A plastic cap covers the electronics at the back of a motor that stands in coolant spray. The joint between cap and metal bracket must reach IP65, and has to survive being opened for service.

- Bracket rim: flat octagon, 172.5 across flats outside, 161 inside, with a boss in each corner
- Cap edge: octagon from 169 to 174 across flats
- Eight M4 screws, one in each corner, on a 172.6 circle; set to only 0.3 N m
- Round each screw the cap has a boss, 12 across, with a foot, 7 across and 1.2 high, that stops on the bracket
- Oil and coolant, up to about 100 °C
- One a motor, 12,000 motors a year

Light screws 66 mm apart can't squeeze much rubber, so the gasket is flat, soft and only lightly pressed. Nitrile resists oil and coolant, and sheet cut on a steel-rule die needs no mould.

The sheet is 1.5 thick. The cap's feet stop on the metal at 1.2, so the squeeze is always a fifth, however the screws are turned.

The outline is an octagon 172.8 across flats, level with the bracket's rim. The band is about 6 wide and follows that rim, although between the corners the cap presses only its outer 2 mm or so. At each corner a 7 mm hole fits round the foot and holds the gasket in place. Rubber runs round the foot's inner side too, 3.3 wide, and the cap's boss presses 2.5 of it, so water that creeps along a screw is stopped there.

The part in CadQuery (millimetres):

```python
"""Cap gasket."""

import math
import cadquery as cq

ACROSS = 174                    # flange square, and the body's octagon across flats
CORNER_R = 4
TIE_R, TIE_ANGLE = 86.3, 22.5   # radius and first angle of the cap's screws, one in each corner
RIM_INNER_ACROSS = 161
GASKET_T = 1.5
CAP_FOOT_D = 7
CAP_GASKET_ACROSS = ACROSS - 1.2


def sin(angle):
    return math.sin(math.radians(angle))


def cos(angle):
    return math.cos(math.radians(angle))


def polar(radius, angle):
    return radius * cos(angle), radius * sin(angle)


def ring_of(radius, count, first=0):
    return [polar(radius, first + 360 / count * k) for k in range(count)]


CORNERS = ring_of(TIE_R, 8, TIE_ANGLE)


def octagon(across, height):
    corners = ring_of(across / 2 / cos(22.5), 8, 22.5)
    return cq.Workplane("XY").polyline(corners).close().extrude(height)


def room(across, height, boss, blend=2.5):
    """The inside of an eight-sided wall, with a boss in each corner."""
    bosses = cq.Workplane("XY").polarArray(TIE_R, TIE_ANGLE, 360, 8).circle(boss / 2).extrude(height)
    return octagon(across, height).cut(bosses).edges("|Z").fillet(blend)


result = (
    octagon(CAP_GASKET_ACROSS, GASKET_T)
    .edges("|Z")
    .fillet(CORNER_R)
    .cut(room(RIM_INNER_ACROSS, GASKET_T, boss=CAP_FOOT_D + 6.6))
    .cut(cq.Workplane("XY").pushPoints(CORNERS).circle(CAP_FOOT_D / 2).extrude(GASKET_T))
)
```
